Housing for a wrist-size actuator, 260 N m at peak. The datum is the face that seats on the arm's fitting, positive toward the motor.

- **Fitting:** bore 82 mm, up to 79 mm; twelve M4 bolts (the first at 0°) and two 4 mm pins (105°, 255°) on a 92 mm circle.
- **Output bearings:** 72 mm outside, at −5 to 4 and 18 to 27, with a 72 mm angle sensor between them. A retainer on the fitting's bolts seats at −6 mm and clamps them. The sensor needs a 9.5 mm plug opening at 180°, 13 mm from the datum, and a 2 mm clocking pin at 90° and 11 mm.
- **Gears, module 0.8:** sun 28 with four planets of 28, at 35 to 59; sun 18 with three planets of 33, at 75 to 87. The housing is their fixed ring.
- **Cover:** closes it at 95 mm with a 70 mm spigot and eight M3 screws (the first at 22.5°) on a 76 mm circle.

A heater band 0.3 mm thick sits beyond 80 mm and must pass the fitting's bore. Four a year.

Both stages need a ring of the same size: 28 + 2 × 28 and 18 + 2 × 33 are both 84 teeth. So one wire-eroded cut makes a single ring gear through the whole gear length; a broach of this size would not pay for four a year. The bearing seats are in the same piece, which keeps gears and bearings on one axis without a joint between them.

The wire runs straight through the piece and needs free ends. The bore is relieved to 70 mm on both sides of the teeth, whose roots lie at 69.2 mm. Outside the roots about 6 mm of steel remains, stiff enough to keep the ring round under the planets.

I turn it from 42CrMo4. The teeth are induction-hardened and the bearing seats ground. The 6 mm flange stays soft, so that its pin holes can still be reamed. The body slides in the 82 mm bore. Beyond 80 mm it steps down to 81.2 mm, so the heater's 81.8 mm also passes.

CAD program (CadQuery, mm):

```python
"""Small ring housing. The datum face lies at z = -49 (SEAT); +z points toward the motor."""

import math
import cadquery as cq

EASE = 0.4  # chamfer on turned edges
PRESS = 0.01
SLIP = 0.015
RING_FIT = 0.003
PITCH = {3: 0.5}
CLEAR = {4: 4.5}
DRILL_POINT = math.tan(math.radians(20))
SEAT = -49
FLANGE_PINS = (105, 255)
RESOLVER_W = 14
RESOLVER_PORT = 9.5
RESOLVER_KEY_D = 2
HEATER_STEP = 0.4
RING_TEETH = 84
OUTPUT_CAP, INPUT_CAP = 6, 4
BACKLASH, FLOAT = 0.06, 0.3  # taken off each tooth; beside each planet
CARRIER_T = 8
SPIGOT = 3
FLANGE_BOLTS = 12
COVER_SCREWS = 8

body_r, flange_r, bolt, bolt_r = 41, 50, 4, 46
race_r, race_w, race_front, relief_r = 36, 9, -54, 35
module, plate_t, wide, narrow = 0.8, 8, 24, 12
cover_screw, cover_screw_r = 3, 38
barrel_top = 30

# stations along the axis
front = race_front - 1
resolver = (race_front + race_w, race_front + race_w + RESOLVER_W)
race_back = resolver[1] + race_w
plate_face = race_back + plate_t
cap_at = plate_face + wide + 2 * FLOAT
carrier_at = cap_at + OUTPUT_CAP + 1.4
input_cap_at = carrier_at + CARRIER_T + narrow + 2 * FLOAT
back = input_cap_at + INPUT_CAP + 0.4 + SPIGOT
tail_r = body_r - HEATER_STEP


def polar(r, angle):
    return (r * math.cos(math.radians(angle)), r * math.sin(math.radians(angle)))


def ring_gear_flanks():
    """For each gap of the ring gear, the points of its two involute flanks; a gap lies on +x."""
    pitch, pressure = module * RING_TEETH / 2, math.radians(20)
    base, thick = pitch * math.cos(pressure), math.pi * module / 2 + BACKLASH
    root, tip = pitch - module, pitch + 1.25 * module

    def involute(a):
        return math.tan(a) - a

    def half(r):
        return math.degrees(thick / 2 / pitch + involute(pressure) - involute(math.acos(base / r)))

    radii = [root, (root + tip) / 2, tip]
    flanks = []
    for k in range(RING_TEETH):
        angle = 360 * k / RING_TEETH
        rise = [polar(r, angle - half(r)) for r in radii]
        fall = [polar(r, angle + half(r)) for r in reversed(radii)]
        flanks.append((rise, fall))
    return flanks


# turned body, section (r, z)
tips, r, seat = module * (RING_TEETH / 2 - 1), body_r - SLIP, race_r - RING_FIT
section = [
    (seat, front + EASE), (seat + EASE, front),
    (flange_r - EASE, front), (flange_r, front + EASE),
    (flange_r, SEAT - EASE), (flange_r - EASE, SEAT),
    (r + 0.6, SEAT), (r, SEAT + 0.6),
    (r, barrel_top), (tail_r, barrel_top + 1),
    (tail_r, back - EASE), (tail_r - EASE, back),
    (relief_r + EASE, back), (relief_r, back - EASE),
    (relief_r, back - SPIGOT - 1),
    (tips + EASE, back - SPIGOT - 1), (tips, back - SPIGOT - 1 - EASE),
    (tips, plate_face + EASE), (tips + EASE, plate_face),
    (relief_r, plate_face),
    (relief_r, race_back + EASE), (relief_r + EASE, race_back),
    (seat, race_back),
]
body = cq.Workplane("XZ").polyline(section).close().revolve(360, (0, 0), (0, 1))

# ring gear
flanks = ring_gear_flanks()
gear = cq.Workplane("XY", origin=(0, 0, plate_face - 1)).moveTo(*flanks[0][0][0])
for k, (rise, fall) in enumerate(flanks):
    if k > 0:
        gear = gear.lineTo(*rise[0])
    gear = gear.threePointArc(rise[1], rise[2]).lineTo(*fall[0]).threePointArc(fall[1], fall[2])
body = body.cut(gear.close().extrude(back - plate_face + 1))

# flange bolts and pins
flange = cq.Workplane("XY", origin=(0, 0, SEAT))
body = body.cut(
    flange.polarArray(bolt_r, 0, 360, FLANGE_BOLTS).circle(CLEAR[bolt] / 2).extrude(front - SEAT)
)
body = body.cut(
    cq.Workplane("XY", origin=(0, 0, SEAT))
    .pushPoints([polar(bolt_r, angle) for angle in FLANGE_PINS])
    .circle(bolt / 2 + SLIP)
    .extrude(front - SEAT)
)

# Blind threads for the cover, drilled three pitches deeper.
depth = 9
core_r = (cover_screw - PITCH[cover_screw]) / 2
drilled = depth + 3 * PITCH[cover_screw]
thread = (
    cq.Workplane("XZ")
    .polyline([
        (0, 0), (cover_screw / 2, 0), (cover_screw / 2, -depth), (core_r, -depth),
        (core_r, -drilled), (0, -drilled - core_r * DRILL_POINT),
    ])
    .close()
    .revolve(360, (0, 0), (0, 1))
    .val()
)
body = body.cut(
    cq.Workplane("XY", origin=(0, 0, back))
    .polarArray(cover_screw_r, 22.5, 360, COVER_SCREWS)
    .eachpoint(lambda loc: thread.moved(loc))
)

# Where the resolver, the angle sensor, is plugged in, at 180 degrees
resolver_mid = sum(resolver) / 2
body = body.cut(
    cq.Workplane("YZ", origin=(-body_r, 0, resolver_mid + 2)).circle(RESOLVER_PORT / 2).extrude(8)
)

# The pin that clocks the resolver's stator, a quarter turn from the port
body = body.cut(
    cq.Workplane("XZ", origin=(0, body_r, resolver_mid)).circle(RESOLVER_KEY_D / 2 - PRESS).extrude(8)
)

result = body
```
